Close the left end of an air cylinder and pass air into it. Measure from the cylinder's axis on the joint face, with y across and z up.

- Cylinder: 63 mm bore, 8 bar. Its end face spans about y = -47 to 36 and z = -42.5 to 45.
- Air arrives through a 4 mm hole at y = -29, z = -22 and must reach the space behind the piston.
- A 1.5 mm O-ring cord seals bore and air hole together.
- Piston: a 40 mm boss on its back comes up to 10 mm past the joint face.
- Four M6 screws at y = ±25, z = 30.5 and -32.5.
- Plant rooms, damp at times. 4,000 a year.

The shape is a shell with a groove and a channel in its joint face, all open to one side. Die casting in A380 gives these without cutting; only the sealing face is machined. Powder coat protects the outside.

The plate follows the cylinder's outline and is 6.5 mm thick under the screws. A dome 61 mm across and 20 mm high leaves 17 mm of depth inside for the piston's boss. Its walls are 3 mm. Even taken as a loosely held plate, the dome's end sees 1.24 x 0.8 x 26.7²/3² = 79 MPa at 8 bar.

One pear-shaped groove runs round both bore and air hole, so a single ring seals them. It is 1.15 mm deep and squeezes the cord by 23%. Inside it, a channel 4 mm wide and 2.5 mm deep leads the air into the dome.

The part in CadQuery (millimetres):

```python
"""Left cap."""

from math import acos, atan2, cos, degrees, sin
import cadquery as cq

DRAFT = 1
CLEAR = {3: 3.4, 5: 5.5, 6: 6.6}
SMALL_GROOVE = 2
BASE_Z = -42.5
TOP_Z = 45
WALL_Y, SHOULDER_Z, TOP_Y, BASE_Y = 36, 37.5, 20.5, 33.5
PAD_Y, PAD_TOP, PAD_BOTTOM = -47, 6.5, -37.5
GALLERY = (-29, -22)
AIRWAY = 4
CAP_SCREWS = [(y, z) for y in (-25, 25) for z in (-32.5, 30.5)]
CAP_T, PLATE_T, DOME_H, DOME_D = 5, 6.5, 20, 61
DOME_WALL, CAP_SEAL_R, CAP_SEAL_LOOP, CAP_SEAL_DEPTH, CHANNEL_DEPTH = 3, 33.6, 3.6, 1.15, 2.5


def turned(points):
    """A solid of revolution from (radius, place along the axis) corners."""
    plane = cq.Plane(origin=(0, 0, 0), xDir=(0, 1, 0), normal=(0, 0, -1))
    return cq.Workplane(plane).placeSketch(outline(points)).revolve(360, (0, 0, 0), (0, 1, 0))


def outline(corners):
    """A sketch from corners (u, v) or (u, v, radius)."""
    sketch = cq.Sketch().polygon([c[:2] for c in [*corners, corners[0]]])
    for u, v, radius in (c for c in corners if len(c) == 3):
        sketch = sketch.reset().vertices(cq.selectors.NearestToPointSelector((u, v, 0))).fillet(radius)
    return sketch.reset()


SECTION = [(BASE_Y, BASE_Z, 2), (WALL_Y, PAD_BOTTOM + 10, 10), (WALL_Y, SHOULDER_Z, 2), (TOP_Y + 1, SHOULDER_Z, 2.5), (TOP_Y, TOP_Z, 2),
           (-TOP_Y, TOP_Z, 2), (-TOP_Y - 1, SHOULDER_Z, 2.5), (-WALL_Y, SHOULDER_Z, 2), (-WALL_Y, PAD_TOP, 3), (PAD_Y, PAD_TOP, 2),
           (PAD_Y, PAD_BOTTOM, 2), (-BASE_Y, PAD_BOTTOM, 2), (-BASE_Y, BASE_Z, 2)]
GALLERY_ANGLE = atan2(GALLERY[1], GALLERY[0])
CAP_SEAL_TURN = acos((CAP_SEAL_R - CAP_SEAL_LOOP) / cq.Vector(GALLERY).Length)  # from the gallery to where the straights touch
CAP_SEAL_WAYS = [cq.Vector(cos(GALLERY_ANGLE + side * CAP_SEAL_TURN), sin(GALLERY_ANGLE + side * CAP_SEAL_TURN)) for side in (1, -1)]


def cap_seal_path(offset):
    # A line beside the middle line of a cap's seal, round bore and gallery
    place, along, (a, b) = cq.Vector(GALLERY), cq.Vector(GALLERY).normalized(), CAP_SEAL_WAYS
    bore, loop = CAP_SEAL_R + offset, CAP_SEAL_LOOP + offset
    start, touch = a * bore, place + b * loop
    return (
        cq.Workplane("YZ")
        .moveTo(start.x, start.y)
        .threePointArc(along * -bore, b * bore)
        .lineTo(touch.x, touch.y)
        .threePointArc(place + along * loop, place + a * loop)
        .close()
    )


CHANNEL = [cq.Vector(GALLERY).normalized() * r for r in (DOME_D / 2 - DOME_WALL - 2, cq.Vector(GALLERY).Length - 0.8)]


def cap_form():
    """The outside of the right cap, from its joint face."""
    form = (
        cq.Workplane("YZ")
        .placeSketch(outline(SECTION))
        .extrude(CAP_T, taper=2 * DRAFT)
        .faces(">X").edges().fillet(1)
    )
    plate = (
        cq.Workplane("YZ", origin=(CAP_T, 0, (SHOULDER_Z + BASE_Z) / 2 + 0.7))
        .placeSketch(cq.Sketch().rect(2 * BASE_Y - 2.6, SHOULDER_Z - BASE_Z - 4).vertices().fillet(4).reset())
        .extrude(PLATE_T - CAP_T, taper=15)
    )
    dome = turned([(0, CAP_T), (DOME_D / 2 + 2, CAP_T), (DOME_D / 2 + 2, PLATE_T), (DOME_D / 2, PLATE_T, 1.5),
                   (DOME_D / 2 - 1, DOME_H, 2), (0, DOME_H)])
    return form.union(plate).union(dome)


def cap_room():
    # The hollow of the dome
    r = DOME_D / 2 - DOME_WALL
    return turned([(0, 0), (r + 0.5, 0), (r - 0.8, DOME_H - DOME_WALL, 1.5), (0, DOME_H - DOME_WALL)])


def cap_grooves():
    # The seal's groove, and a channel that leads the gallery's air behind the piston
    groove = (
        cap_seal_path(SMALL_GROOVE / 2).extrude(CAP_SEAL_DEPTH, both=True)
        .cut(cap_seal_path(-SMALL_GROOVE / 2).extrude(CAP_SEAL_DEPTH, both=True))
    )
    channel = (
        cq.Workplane("YZ")
        .pushPoints([(CHANNEL[0] + CHANNEL[1]) * 0.5])
        .slot2D((CHANNEL[1] - CHANNEL[0]).Length + AIRWAY, AIRWAY, degrees(GALLERY_ANGLE))
        .extrude(CHANNEL_DEPTH, both=True)
    )
    return groove.union(channel)


def make_right_cap():
    screws = cq.Workplane("YZ").pushPoints(CAP_SCREWS).circle(CLEAR[6] / 2).extrude(DOME_H, both=True)
    return cap_form().cut(cap_room()).cut(cap_grooves()).cut(screws)


result = make_right_cap().mirror("YZ")
```
